Between the dial and the plate of a pocket watch, this small gear takes the motion of the minute wheel and passes it to the hour wheel. It turns on a fixed Ø0.5 post, in a space 0.9 high between plate and dial. Measured from the plate, the minute wheel is a 0.25 thick brass disc with a Ø1.2 hole, to be carried at 0.05 to 0.30. The hour wheel, 32 teeth of module 0.2, turns at 0.50 to 0.75, with its axis 4.0 from the post. The load is only the hour hand. Hobs in the shop stop at module 0.3, and 5,000 watches are built each year.

An axis distance of 4.0 at module 0.2 means 40 teeth in all, so this gear has 8. No hob in the shop cuts them, so they are moulded, in stainless steel 420, with leaves open along the axis.

The leaves run from 0.30 to 0.85 and cover the hour wheel's whole thickness with room to spare. Their inner ends serve as the shoulder for the minute wheel, which is pressed on a Ø1.24 seat. The 0.04 of interference suits a soft punched hole.

Total length is 0.82 in the 0.9 space. The gear can't leave its post with the dial on, and needs no screw or washer.

The bore is broached to Ø0.6, for 0.05 of running play all round, and leaves 0.2 of metal under the leaf roots. Only the wheel's seat and the end with the mould's gate are ground.

The model, in FreeCAD:

```python
"""Minute pinion. z runs from the dial, at -3, toward the plate, whose face is at -2.1."""

from math import atan2, cos, degrees, hypot, radians, sin
import FreeCAD as App
import Part
from FreeCAD import Vector

O = Vector(0, 0, 0)


def at(r, angle, centre=O):
    return centre + Vector(r * cos(radians(angle)), r * sin(radians(angle)), 0)


DRIVE = 0.04
PLAY = 0.05
DIAL_Z = -3
DIAL_FLOOR = -2.1
SHAKE = 0.03
MOTION_M = 0.2
MINUTE_LEAVES = 8
EVEN = (0.42, 1.05, 1.45)
MINUTE_Z = -2.4
MINUTE_SEAT = 1.2
MINUTE_POST_D = 0.5


def teeth(module, count, form, z0):
    """Watch teeth: radial flanks, ogival tips; the first points along x."""
    r, half = module * count / 2, form[0] * 180 / count
    tip, root = r + form[1] * module, r - form[2] * module

    # Middle of the tip arc, seen from the end of its flank
    middle = at(tip, half * 0.7, Vector(-r, 0, 0))
    lean = atan2(middle.y, middle.x) / 2
    reach = hypot(middle.x, middle.y) / 2 / cos(lean)
    lean = degrees(lean)

    outline = []
    start = at(root, half - 360 / count)
    for k in range(count):
        a = 360 * k / count
        low, high = at(r, a - half), at(r, a + half)
        foot, end = at(root, a - half), at(root, a + half)
        tip_low, tip_high = at(tip, a - half * 0.3), at(tip, a + half * 0.3)
        outline += [
            Part.LineSegment(start, foot).toShape(),
            Part.LineSegment(foot, low).toShape(),
            Part.Arc(low, at(reach, a - half + lean, low), tip_low).toShape(),
            Part.LineSegment(tip_low, tip_high).toShape(),
            Part.Arc(tip_high, at(reach, a + half - lean, high), high).toShape(),
            Part.LineSegment(high, end).toShape(),
        ]
        start = end
    face = Part.Face(Part.Wire(outline))
    face.translate(Vector(0, 0, z0))
    return face


bore = MINUTE_POST_D + 2 * PLAY
leaves_z = DIAL_Z + PLAY
seat_top = DIAL_FLOOR - SHAKE

seat = Part.makeCylinder(
    (MINUTE_SEAT + DRIVE) / 2, seat_top - MINUTE_Z, Vector(0, 0, MINUTE_Z)
)
leaves = teeth(MOTION_M, MINUTE_LEAVES, EVEN, leaves_z).extrude(
    Vector(0, 0, MINUTE_Z - leaves_z)
)

result = seat.fuse(leaves).cut(Part.makeCylinder(bore / 2, 10, Vector(0, 0, -5)))
result = result.removeSplitter()
Part.show(result)
```
